- Job: front member of a robot cell's welded base. It receives a sliding beam from each end and ties the base to floor anchors.
- Datum: middle of its length; heights are above the floor.
- Beams: 100 high x 80 wide, top at 166, inner ends at ±320. They carry M8 threads in their front wall at ±350, 437, 524, 611 and 698, height 105.
- Anchor brackets: on the front face, four M8 each, at ±722 and ±778, heights 37 and 58.
- Conveyor ties: two M6 on the front face at ±110, height 150.
- Two base beams, 150 x 50, are welded to the rear face at ±395. The deck's top, at 170, meets it flush. Two 15 thick castor plates join it at ±300, height 100.
- Load: tipping moment up to 1,150 Nm in the upright plane along its length.
- Indoors, dusty. 200 a year.

One rectangular tube does both jobs: its outside is a frame member and its inside is the slide. I choose S235, 150 x 100 x 4, sawn to 1,600 mm and drilled in a jig.

- The inside is 92 x 142. An 80 mm beam lies against the front wall with 12 mm free behind it, so it slides in easily and the screws pull it tight.
- The length gives each beam 480 mm of overlap and leaves 16.5 mm beyond the outermost anchor hole.
- The ten beam holes are 9 mm, for M8 screws. The anchor holes are 11 mm and the tie holes 9 mm, for rivet nuts, because a 4 mm wall is thin for threads.
- The upper anchor nuts' bodies end at height 63.5 and the beam's underside is at 66, so the bulge of a set nut may be at most 16 mm across.

If the tube took the whole moment, it would see 1,150,000 / 76,000 = 15 MPa at the anchor holes.

CAD program (CadQuery, mm):

```python
"""Front sleeve, drawn about its middle: z = 0 lies 95 above the floor."""

import cadquery as cq

DECK_Z = 170
SLEEVE = (150, 100, 4)
SLEEVE_L = 1600
BEAM_SCREW_X, BEAM_SCREW_Z = [350 + 87 * k for k in range(5)], 105
ANCHOR_X = 750
ANCHOR_PITCH = 56
ANCHOR_Z = (37, 58)
LINK_X = 110
LINK_SCREW_Z = 150
RIVET_NUT = {6: (9, 14), 8: (11, 17)}  # flush rivet nuts: hole, length
CLEAR = {3: 3.4, 4: 4.5, 5: 5.5, 6: 6.6, 8: 9, 10: 11, 12: 13.5, 16: 17.5}


def rounded_bar(high, wide, length, radius):
    return cq.Workplane("YZ").rect(wide, high).extrude(length / 2, both=True).edges("|X").fillet(radius)


def box_tube(size, length):
    """A rectangular tube along x about its middle."""
    high, wide, wall = size
    bore = rounded_bar(high - 2 * wall, wide - 2 * wall, length, wall)
    return rounded_bar(high, wide, length, 2 * wall).cut(bore)


SLEEVE_Z = DECK_Z - SLEEVE[0] / 2


def anchor_screw_points():
    return [(side * ANCHOR_PITCH / 2, z) for side in (-1, 1) for z in ANCHOR_Z]


def make_front_sleeve():
    high, wide, wall = SLEEVE
    front = cq.Workplane("XZ", origin=(0, -wide / 2, 0))
    beam_screws = [(side * x, BEAM_SCREW_Z - SLEEVE_Z) for side in (-1, 1) for x in BEAM_SCREW_X]
    anchor_screws = [(side * ANCHOR_X + x, z - SLEEVE_Z) for side in (-1, 1) for x, z in anchor_screw_points()]
    link_screws = [(side * LINK_X, LINK_SCREW_Z - SLEEVE_Z) for side in (-1, 1)]
    return (
        box_tube(SLEEVE, SLEEVE_L)
        .copyWorkplane(front)
        .pushPoints(beam_screws)
        .circle(CLEAR[8] / 2)
        .cutBlind(-wall)
        .copyWorkplane(front)
        .pushPoints(anchor_screws)
        .circle(RIVET_NUT[8][0] / 2)
        .cutBlind(-wall)
        .copyWorkplane(front)
        .pushPoints(link_screws)
        .circle(RIVET_NUT[6][0] / 2)
        .cutBlind(-wall)
    )


result = make_front_sleeve()
```
